- Closes the exhaust end of a vacuum gripper bar. Two bars per gripper, 300 caps a year.
- Datum: middle of the bar's top edge; x across, y up.
- The bar's end is 130 x 50 mm, with M5 threads at x = ±52, y = -7 and -43 mm. M5 x 20 screws may go in 13 mm.
- A 1 mm rubber gasket lies between. It must be squeezed to 0.8 mm all over, with 8 mm holes round the screws.
- A silencer tube, 18 mm outside and 11 mm inside, ends against the cap at x = 0, y = -17 mm, and presses with 68 N. Up to 235 L/min of air leaves through it and must blow upward, away from the cartons.
- A 7 mm wide cover strip lies in a slot on each side of the bar, at y = -11.5 mm, and must not slide out.
- Foam lies under the bar, so nothing may stand below it.

Even squeeze on the gasket decides the inner face. Round each screw I leave a stop, 7.5 mm across and 0.8 mm high, that lands on the bar. The screws can then be tightened without crushing the rubber, but only to 4 N m. That pulls with 4 to 5 kN. At least 1 kN of it goes into squeezing the rubber, of which each screw has some 500 mm² at 2 MPa or more. So at most 4 kN lands on the stop's 20 mm² ring, which is 200 MPa. Full torque, about 7 kN for class 8.8, would put up to 300 MPa there: the stop yields at about 275 MPa and the bar, of 6063-T6, at about 215.

The cap is milled from 6061-T6 flat bar, 60 x 20 mm, and anodised. Its plate measures 130 x 50 x 15 mm, and the stops make it 15.8 mm thick. The screw heads sink 5.5 mm, so an M5 x 20 goes 9.7 mm into the bar.

The exhaust enters a 12 mm pocket, 12 mm deep. It is narrower than the silencer, whose rim therefore bears on the cap and passes on its 68 N. From the pocket an 8.5 mm hole leads up to the top edge, where it is threaded M10 and stays open. At 235 L/min the air moves at about 70 m/s there, which costs some 43 mbar: 29 for the speed itself, and half as much again at the hole's sharp entry. The 15 mm thickness leaves 2.5 mm of wall beside that thread.

A 6 mm notch in each side lines up with the bar's slot. It is narrower than the 7 mm strip, so the strip stays in.

The model, in CadQuery:

```python
"""End cap."""

import cadquery as cq

GASKET_GAP = 0.8
CLEAR = {3: 3.4, 4: 4.5, 5: 5.5, 6: 6.6, 8: 9, 10: 11, 12: 13.5, 16: 17.5}


def end_plate(width, height, thickness, corner_r):
    return (
        cq.Workplane("XY")
        .box(width, height, thickness, centered=(True, True, False))
        .edges("|Z")
        .fillet(corner_r)
    )


BAR_W = 130
BAR_H = 50
CAP_T = 15
EJECTOR_Z = -17
BAR_PORTS = [(y, z) for y in (-52, 52) for z in (-7, -43)]
BAR_SLOT_Z = -11.5
CAP_NOTCH = (6, 4)
CAP_STOP_D = 7.5
NOSE_R = 6
AIR_GALLERY = (0, EJECTOR_Z, 2 * NOSE_R, CAP_T - 3)


def make_end_cap():
    """x across the bar, y up from its top, z outward. A stop round each screw lands on the bar, so the gasket is squeezed by a fifth all over."""
    x, y, size, depth = AIR_GALLERY
    stops = cq.Workplane("XY").pushPoints(BAR_PORTS).circle(CAP_STOP_D / 2).extrude(-GASKET_GAP)
    notches = (
        cq.Workplane("XY")
        .pushPoints([(-BAR_W / 2, BAR_SLOT_Z), (BAR_W / 2, BAR_SLOT_Z)])
        .slot2D(2 * CAP_NOTCH[1], CAP_NOTCH[0])
        .extrude(CAP_T)
    )
    gallery = cq.Workplane("XY", origin=(x, y, 0)).circle(size / 2).extrude(depth)
    inlet = cq.Workplane("XZ", origin=(0, 0, CAP_T / 2))

    return (
        end_plate(BAR_W, BAR_H, CAP_T, 2)
        .translate((0, -BAR_H / 2, 0))
        .union(stops)
        .cut(notches)
        .faces(">Z")
        .workplane(origin=(0, 0, CAP_T))
        .pushPoints(BAR_PORTS)
        .cboreHole(CLEAR[5], 9.5, 5.5)
        .cut(gallery)
        .edges(cq.selectors.NearestToPointSelector((x, y, 0)))
        .chamfer(0.5)
        .cut(inlet.circle(5).extrude(9))
        .cut(inlet.circle(4.25).extrude(-y))
    )


result = make_end_cap()
```
